- Body of a small air-worked gripper: it holds three soft fingers and hangs from a post. Datum: centre of its top, axis vertical.
- Fingers at 120°, each pointing down and outward, 36° from the axis. The flat back leaves the body at radius 26.7, 23.8 below the top.
- Finger root: 20 wide, 12 deep, flat back, 2 mm flanks, then half an ellipse. The first 3 mm inside is rubber. From 7 mm in, a rigid plug of the same outline follows, 0.35 smaller all round.
- The plug ends in a slanted seat, 13.5 in and 5 below the back, square to a line leaning 12° toward the axis. On it stands a hose, 7.4 across.
- Two M2.5 x 8 screws per plug, 12.8 apart, 2 outward of the hose, put in from above. Their nuts end 4 under the seat.
- Post: M6, into a knurled, headed insert 12.7 long (hole 8.0).
- Each finger loads its root with 2 N at 105 mm.
- At most 60 g; indoors; 20 a year.

Mass and number settle the material. This shape holds about 45 cm³, which is 120 g in aluminium, twice the limit. In PLA it stays under 60 g even if printed solid, and 20 a year need no tooling. Printed top down, the sockets open upward and no support touches their seats; the dished top and the wells' floors need some.

Each socket is the root's outline less 0.05 mm all round, so it grips the rubber, and the rigid plug keeps 0.3 mm of play. A short lead-in lets the rubber enter. When a finger presses, its root bears outward at the mouth, where about 5 mm of face stands above its back. The lobes are 30 mm wide, which leaves 5 mm beside each socket.

Above each seat, a well of 19 × 10 mm takes the hose and both screw heads. Its floor is 3.5 mm thick, so an 8 mm screw reaches 4.5 mm into the plug, right through the nut. The insert is melted into the middle, with at least 3 mm of wall.

The model, in CadQuery:

```python
"""Hub. Three lobes, each with a plain socket for a finger and a well above it. The insert has 3 or more of wall all round."""

import math
import cadquery as cq

LOBES = (-30, 90, 210)
SPLAY = 36  # of a finger's root, from the hub's axis
LOBE_WIDTH = 30
LOBE_TOP_R = 25.5
LOBE_NOSE_R = 32
LOBE_NOSE_DROP = 20
LOBE_FACE = 20  # length of the slanted face that a finger comes out of
LOBE_LAND = 4  # flat rim of the dished top
DISH = 1.5
CREASE_DROP = 29  # the underside rises to this between the lobes
HUB_EDGE_R = 1.2
BACK_INSET = 6.5  # from the lobe's nose to the finger's back
WELL_WIDTH = 19  # a well over each socket takes the hose and the heads of two screws
WELL_LENGTH = 10
WELL_CORNER_R = 2.5
WELL_FLOOR = 3.5
HOSE_WAY_D = 8.2  # through the well's floor, drawn out to the well's length
SQUEEZE = 0.05  # of a finger's root by its socket, all round, so that it grips the rubber
PLAY = 0.3  # by which a socket's mouth is wider than the root, all round, for the lead-in
LEAD_IN = 0.5
INSERT_HOLE_D = 8
INSERT_HOLE_DEPTH = 14
FINGER_WIDTH = 20
PAD_DEPTH = 12
FLANK = 2  # straight side below the back
BACK_EDGE_R = 0.6
SEAT = (-13.5, 0, -5)  # foot of the hose barb, on the head's slanted seat
INLET_LEAN = 12  # of barb, screws and well, from the hub's axis
SCREW_HOLE_D = 2.9
SCREW_SPACING = 12.8
SCREW_SHIFT = 2  # outward from the barb
SIN, COS = math.sin(math.radians(SPLAY)), math.cos(math.radians(SPLAY))
SOCKET = cq.Location((LOBE_NOSE_R - BACK_INSET * COS, 0, -LOBE_NOSE_DROP - BACK_INSET * SIN), (0, 1, 0), 90 - SPLAY)
SOCKETS = [cq.Location((0, 0, 0), (0, 0, 1), lobe) * SOCKET for lobe in LOBES]
INLET = cq.Location(SEAT, (0, 1, 0), SPLAY - INLET_LEAN - 90)  # z points along the hose, and x away from the hub's axis
WELL = INLET * cq.Location(((WELL_LENGTH - HOSE_WAY_D) / 2, 0, 0))  # drawn out to one side, since the barb comes in at a slant


def half_round(x, grow=0):
    """The finger's section at x, or what lies so far round it: a flat back, short flanks and half an ellipse."""
    half_width = FINGER_WIDTH / 2 + grow
    return (
        cq.Workplane("YZ", origin=(x, 0, 0))
        .moveTo(-half_width, -FLANK)
        .ellipseArc(half_width, PAD_DEPTH + grow - FLANK, 180, 360)
        .lineTo(half_width, grow - BACK_EDGE_R)
        .tangentArcPoint((-BACK_EDGE_R, BACK_EDGE_R))
        .lineTo(BACK_EDGE_R - half_width, grow)
        .tangentArcPoint((-BACK_EDGE_R, -BACK_EDGE_R))
        .close()
    )


def plug_head(grow):
    """The root's section, from the slanted seat to the hub's face."""
    beyond_seat = cq.Workplane(cq.Plane(INLET)).rect(4 * FINGER_WIDTH, 4 * FINGER_WIDTH).extrude(LOBE_FACE)
    return half_round(0, grow=grow).extrude(-LOBE_FACE).cut(beyond_seat)


crease_r = LOBE_WIDTH / 2 * math.tan(math.radians(30))
heel = (LOBE_NOSE_R - LOBE_FACE * COS, -LOBE_NOSE_DROP - LOBE_FACE * SIN)

mouth = cq.Solid.makeLoft([half_round(0, grow=PLAY).val(), half_round(-2 * LEAD_IN, grow=-SQUEEZE).val()], True)
hose_way = cq.Workplane(cq.Plane(WELL)).slot2D(WELL_LENGTH, HOSE_WAY_D).extrude(WELL_FLOOR)
screw_holes = (
    cq.Workplane(cq.Plane(INLET))
    .pushPoints([(SCREW_SHIFT, side * SCREW_SPACING / 2) for side in (1, -1)])
    .circle(SCREW_HOLE_D / 2)
    .extrude(WELL_FLOOR)
)
well = (
    cq.Workplane(cq.Plane(WELL))
    .workplane(offset=WELL_FLOOR)
    .placeSketch(cq.Sketch().rect(WELL_LENGTH, WELL_WIDTH).vertices().fillet(WELL_CORNER_R))
    .extrude(LOBE_NOSE_DROP)
)
socket = plug_head(-SQUEEZE).union(mouth).union(hose_way).union(screw_holes).union(well)

arm = (
    cq.Workplane("XZ")
    .polyline([(0, -CREASE_DROP), (crease_r, -CREASE_DROP), heel, (LOBE_NOSE_R, -LOBE_NOSE_DROP), (LOBE_TOP_R, 0),
               (LOBE_TOP_R - LOBE_LAND, 0), (crease_r, -DISH), (0, -DISH)])
    .close()
    .extrude(LOBE_WIDTH / 2, both=True)
)
hub = arm.rotate((0, 0, 0), (0, 0, 1), LOBES[0])
for lobe in LOBES[1:]:
    hub = hub.union(arm.rotate((0, 0, 0), (0, 0, 1), lobe))
hub = (
    hub.edges()
    .filter(lambda edge: edge.Center().z < -DISH and math.hypot(edge.Center().x, edge.Center().y) > LOBE_WIDTH * 0.8)
    .fillet(HUB_EDGE_R)
)

insert_hole = (
    cq.Workplane("XZ", origin=(0, 0, -DISH))
    .polyline([(0, 0), (0, -INSERT_HOLE_DEPTH - INSERT_HOLE_D / 2), (INSERT_HOLE_D / 2, -INSERT_HOLE_DEPTH),
               (INSERT_HOLE_D / 2, -LEAD_IN), (INSERT_HOLE_D / 2 + LEAD_IN / 2, 0)])
    .close()
    .revolve(360, (0, 0, 0), (0, 1, 0))
)
hub = hub.cut(insert_hole)
for place in SOCKETS:
    hub = hub.cut(cq.Workplane(obj=socket.val().moved(place)))

result = hub
```
